Behind the steered drive wheel of a small driverless truck, the chassis needs a cross wall that ties its two lengthwise webs and props the deck. Distances are in mm, back from the steering axis and up from the floor.

1. The webs' inner faces stand 180 to each side of the centre line.
2. The deck's underside is at 300.
3. The drive unit swings through a radius of 140; the mast begins at 170.
4. Nothing may hang lower than 50.
5. The wheel can bring up to 9.8 kN into the deck.
6. A fitter must get a hand through to the gearbox.
7. Dry indoor use; 200 a year.

The space between drive unit and mast is 30 mm, so a flat plate is enough: 10 mm S235, laser-cut, standing from 149 to 159 behind the steering axis. That leaves 9 to the swinging gearbox.

It is 360 wide, to fit between the webs, and 230 high, from 70 up to the deck. It is welded to both webs and to the deck.

The hand hole is 220 x 110 with corners of 30, centred at 180. It leaves 65 of plate above, 55 below and 70 at each side. If the whole 9.8 kN came in at the middle, it would bend the strip of 65 above the hole. Taken as a beam of 220 on free ends, that strip sees 9800 x 220 / 4 = 539,000 N mm; over 10 x 65² / 6 = 7,042 mm³ that is 77 MPa, a third of the steel's yield of 235. Mild steel is ample. The edges are broken, since a forearm goes through.

CAD program (build123d, mm):

```python
"""Bulkhead. x runs back from its front face, which stands 149 behind the steering axis; z runs up from the floor. Its broken edges are drawn square."""

from build123d import *

PLATE = 10
WEB_Y = 180
SILL_Z = 70
DECK_Z = 300


def across(x=0):
    """Sketches in (y, z); extrudes to the rear, toward the mast."""
    return Plane.YZ.offset(x)


def box(u0, u1, v0, v1, r=0):
    return [(u0, v0, r), (u1, v0, r), (u1, v1, r), (u0, v1, r)]


def centred(w, h, r=0, at=(0, 0)):
    return box(at[0] - w / 2, at[0] + w / 2, at[1] - h / 2, at[1] + h / 2, r)


def outline(plane, corners):
    """A sketch through corners (u, v) or (u, v, radius)."""
    if sum(a[0] * b[1] - a[1] * b[0] for a, b in zip(corners, corners[1:] + corners[:1])) < 0:
        corners = corners[::-1]
    with BuildSketch(plane) as sketch:
        Polygon(*[p[:2] for p in corners], align=None)
        for radius in sorted({p[2] for p in corners if len(p) > 2 and p[2] > 0}):
            spots = [Vector(p[:2]) for p in corners if len(p) > 2 and p[2] == radius]
            fillet([v for v in sketch.vertices() if any((Vector(v.X, v.Y) - s).length < 1e-6 for s in spots)], radius)
    return sketch.sketch


def cut(sketch, depth):
    extrude(sketch, depth, both=True, mode=Mode.SUBTRACT)


with BuildPart() as plate:
    extrude(outline(across(), box(-WEB_Y, WEB_Y, SILL_Z, DECK_Z)), PLATE)
    cut(outline(across(), centred(220, 110, 30, (0, 180))), 2 * PLATE)  # hand hole to the gearbox

result = plate.part
```
